- Outer guard for the swinging arm that tensions a robot's track. It moves with the arm and keeps hands and debris off it.
- Datum: the arm's pivot, with the arm's centre line running to the rear.
- Behind it is a bar, 66 mm wide at the pivot and 50 mm at its far end, 302 mm away.
- Two posts on the bar, 22 mm across with M8 threads, end in the cover's plane: 67 mm along and 4 mm below the line, and 186 mm along and 11 mm below.
- The fixed skirt round it has an opening of 66 mm radius about the pivot, open to the rear. The arm swings 8° up from its lowest place. With the arm down, the opening's round edge ends 23 mm along and 61.9 mm below the line; with the arm right up, its other end is 12 mm along and 64.8 mm above.
- A thin edging strip will be welded along the upper edge and round the rear end.
- Knocks, mud, and people's hands.
- 300 a year.

A flat plate does this job, so the cover is laser-cut from 3 mm S235 with no bends. Steel takes knocks and lets the edging strip be welded on.

The outline is a slot with its lower side drawn in: two ends of 61 mm radius, 250 mm apart. The front end is centred on the pivot, so its round part turns within the skirt's opening with a steady 5 mm gap. The straight sides come closer to the ends of the opening's round edge. The upper one, 61 mm from the centre line, passes at 3.8 mm with the arm right up. A lower side at 61 mm would pass at only 61.9 - 61 = 0.9 mm with the arm down. Play in the screw holes and paint can use that up, and the cover then rubs on the skirt. So the lower side runs at 57 mm below the centre line, which leaves 4.9 mm there. The front arc carries on under the pivot and meets that side 22 mm behind it: a straight cut right through to the front would open the gap under the pivot to 66 - 57 = 9 mm. The rear end reaches 311 mm and covers the bar's tip at 302. Straight sides and a plain arc also give the edging strip an easy path.

Two 9 mm holes match the posts and leave 1 mm for welding errors. The outline's edges have a 0.3 mm break, since hands meet them and paint thins on a sharp edge.

The model, in FreeCAD:

```python
"""Arm cover."""

import FreeCAD as App
import Part
from FreeCAD import Vector

SKIRT_T = 3
ARM_COVER_R = 61
ARM_COVER_LEN = 250
ARM_COVER_LOW = 57  # the lower side, below the centre line: it clears the end of the skirt's round edge with the arm down
ARM_COVER_SCREWS = [(67, -4), (186, -11)]
CLEAR = {3: 3.4, 4: 4.5, 5: 5.5, 6: 6.6, 8: 9, 10: 11}
EDGE_BREAK = 0.3  # on pieces that a hand meets and that are too long for the tumbler


def holes(plate, d, places):
    """Round holes through the plate."""
    for x, y in places:
        plate = plate.cut(Part.makeCylinder(d / 2, SKIRT_T + 2, Vector(x, y, -1)))
    return plate


def arm_cover_blank():
    r, low = ARM_COVER_R, -ARM_COVER_LOW
    run = (r**2 - low**2) ** 0.5  # from each end's centre, along the arm, to where its arc meets the lower side
    top_left = Vector(0, r, 0)
    low_left = Vector(run, low, 0)
    low_right = Vector(ARM_COVER_LEN + run, low, 0)
    top_right = Vector(ARM_COVER_LEN, r, 0)
    outline = Part.Wire([
        Part.Arc(top_left, Vector(-r, 0, 0), low_left).toShape(),
        Part.LineSegment(low_left, low_right).toShape(),
        Part.Arc(low_right, Vector(ARM_COVER_LEN + r, 0, 0), top_right).toShape(),
        Part.LineSegment(top_right, top_left).toShape(),
    ])
    plate = Part.Face(outline).extrude(Vector(0, 0, SKIRT_T))
    return holes(plate, CLEAR[8], ARM_COVER_SCREWS)


blank = arm_cover_blank()
t = SKIRT_T

# the outer edges of both skins; the holes' edges are full circles, with one vertex
rims = [e for e in blank.Edges if len(e.Vertexes) == 2 and abs(e.CenterOfMass.z - t / 2) > t / 4]
piece = blank.makeChamfer(EDGE_BREAK, rims)

result = piece
Part.show(result)
```
